A small sensor carrier is clamped on top of an extruded rail by one M3 × 8 countersunk screw. The screw passes 2.5 of carrier and the rail's 1 mm lips and needs something to pull on below.

That is this part. It lives in a track under the lips, 13 wide and 3.4 high, whose mouth between the lips is 10.6. It goes in from the rail's end, slides to its place, and must not turn when the screw is tightened from above. The screw may stand out below. Indoors; 600 a year.

A plain rectangle with one M3 thread is enough. At 12.4 wide it slides in the 13 track with 0.3 each side, and when centred it bears 0.9 on each lip.

The length is 10. With its corners rounded to 1, the diagonal is still about 15, so it jams against the track's walls before it can turn. The fitter needs no second tool.

It is 3 thick, which leaves 0.4 of play in height and gives six turns of M3 thread. The screw uses 2.5 + 1 + 3 of its 8 and stands out 1.5 below.

Laser cutting gives the outline from 304 sheet; the hole is then drilled and tapped.

The part in build123d (millimetres):

```python
"""Mount nut. Slides under the lips, which it clamps against the mount. Origin: middle of its underside."""

from build123d import *

MOUNT_NUT_W, MOUNT_NUT_L, MOUNT_NUT_T = 12.4, 10, 3
UP = (0, 0, 1)
UNDER = (Align.CENTER, Align.CENTER, Align.MAX)


def rectangle(u0, u1, v0, v1, radius=0):
    return [(u0, v0, radius), (u1, v0, radius), (u1, v1, radius), (u0, v1, radius)]


def outline(corners, plane=Plane.XY):
    """A sketch through corners (u, v, radius)."""
    with BuildSketch(plane) as sketch:
        Polygon(*[corner[:2] for corner in corners], align=None)
        for u, v, radius in corners:
            if radius:
                fillet(sketch.vertices().sort_by_distance((u, v, 0))[0], radius)
    return sketch.sketch


def hole(diameter, deep, lead_in=0):
    Cylinder(diameter / 2, deep, align=UNDER, mode=Mode.SUBTRACT)
    if lead_in:
        Cone(diameter / 2, diameter / 2 + lead_in, lead_in, align=UNDER, mode=Mode.SUBTRACT)


MOUNT_NUT = rectangle(-MOUNT_NUT_W / 2, MOUNT_NUT_W / 2, -MOUNT_NUT_L / 2, MOUNT_NUT_L / 2, 1)

with BuildPart() as nut:
    extrude(outline(MOUNT_NUT), MOUNT_NUT_T, dir=UP)
    with Locations((0, 0, MOUNT_NUT_T)):
        hole(3, MOUNT_NUT_T)

result = nut.part
```
